Please design the plate that closes the front of a gimbal's phone clamp and backs the phone; 100,000 a year. Datum: centre of its front face, depth backward, mm. The clamp's recess is 39.1 wide (x), open at both ends over 42.8 (y), and 1.4 deep. Screw bosses end at depth 3, at (±5.7, ±16.8); screws are 1.6 x 5 with heads 3 x 1.33. Behind the plate four 2 mm rods with 4 mm heads slide along y at depth 7.3: x ±16.7 and ±11.5. Their channels are open toward the plate, and the rods must not lift out. Each passes an end wall 2 thick: the pair at ±16.7 the one at +y, the pair at ±11.5 the one at -y. With the jaws shut, the rods' heads lie 19.1 from the centre toward the opposite end; the stroke is 21.5. A charging coil, 20 x 27 x 2.3, sits behind the centre and must lie close to the phone. A 35 x 39 pad with 3 mm corners goes on the front and must hide the screws. The phone presses with up to 25 N.

The coil's field must pass, so the plate can't be metal. Moulded ABS also lets it do the rods' guiding. It is 39 mm wide and 1.4 mm thick, and the coil is stuck straight on its back.

Four thin rails reach to 0.1 mm from the rod heads and keep them down in their channels over the whole stroke. At each rod's exit a tooth 2 mm wide fills the open slot in the end wall and stops 0.1 mm short of the rod. Without these, a pull on a jaw could lift the rods out.

A recess 0.3 mm deep locates the pad. The screw heads sink in counterbores 1.8 mm deep, so they stay below the recess and the pad covers them. A plate of 1.4 mm alone couldn't take that depth, so 5 mm bosses carry it back to the clamp's own bosses and leave 1.2 mm under each head.

The part in CadQuery (millimetres):

```python
"""Face plate. z points backward from an origin 13.5 behind the centre of the front face, so depth is z + 13.5."""

import cadquery as cq

COVER = 1.2
DRAFT = 0.6
CLAMP_HALF = 21.4
CLAMP_FRONT = -13.5
CLAMP_WALL, PLATE_HALF, PLATE_T, PLATE_BOSS = 2, 19.5, 1.4, -10.5
PLATE_SCREWS = [(x, y) for y in (16.8, -16.8) for x in (5.7, -5.7)]
ROD_D, ROD_Z, ROD_UPPER, ROD_LOWER = 2, -6.2, 16.7, 11.5
PLATE_PIP = (0, 17, ROD_Z - ROD_D / 2)
ROD_L = 46.5
ROD_GRIP = 6
ROD_HEAD_D = 4
PAD_W = 35
PAD_L = 39
PAD_R = 3
PAD_SUNK = 0.3

ROD_TAIL = CLAMP_HALF + ROD_GRIP - ROD_L                                      # with the jaw shut
RODS = [(side * x, turn) for x, turn in ((ROD_UPPER, 0), (ROD_LOWER, 180)) for side in (1, -1)]


def bar(width, y0, y1, z, height):
    """A drafted bar along y, centred on x = 0, that stands on z."""
    return (
        cq.Workplane("XY", origin=(0, (y0 + y1) / 2, z))
        .rect(width, y1 - y0)
        .extrude(height, taper=DRAFT)
    )


def make_face_plate():
    seat = CLAMP_FRONT + PLATE_T
    front = cq.Workplane("XY", origin=(0, 0, CLAMP_FRONT))

    part = front.rect(2 * PLATE_HALF, 2 * (CLAMP_HALF - 0.03)).extrude(PLATE_T)
    part = part.cut(
        front.rect(PAD_W + 0.3, PAD_L + 0.3).extrude(PAD_SUNK).edges("|Z").fillet(PAD_R + 0.15)
    )

    # a rail over each rod's head and a tooth that closes its slot
    rail = bar(1.1, ROD_TAIL + 0.2, CLAMP_HALF - 0.5, seat, ROD_Z - ROD_HEAD_D / 2 - 0.1 - seat)
    tooth = bar(ROD_D, CLAMP_HALF - CLAMP_WALL, CLAMP_HALF - 0.05, seat, ROD_Z - ROD_D / 2 - 0.1 - seat)
    for x, turn in RODS:
        for rib in (rail, tooth):
            part = part.union(rib.translate((x, 0, 0)).rotate((0, 0, 0), (0, 0, 1), turn))

    for x, y in PLATE_SCREWS:
        boss = cq.Workplane("XY", origin=(x, y, seat)).circle(5 / 2).extrude(PLATE_BOSS - seat, taper=DRAFT)
        part = part.union(boss)
    screws = front.pushPoints(PLATE_SCREWS)
    part = part.cut(screws.circle(3.2 / 2).extrude(PLATE_BOSS - COVER - CLAMP_FRONT))
    part = part.cut(screws.circle(2 / 2).extrude(5))

    # takes the gate
    pip = (
        cq.Workplane(cq.Plane(origin=PLATE_PIP, xDir=(1, 0, 0), normal=(0, 0, -1)))
        .circle(1.6 / 2)
        .extrude(5.2, taper=-1.5)
    )
    return part.union(pip)


result = make_face_plate()
```
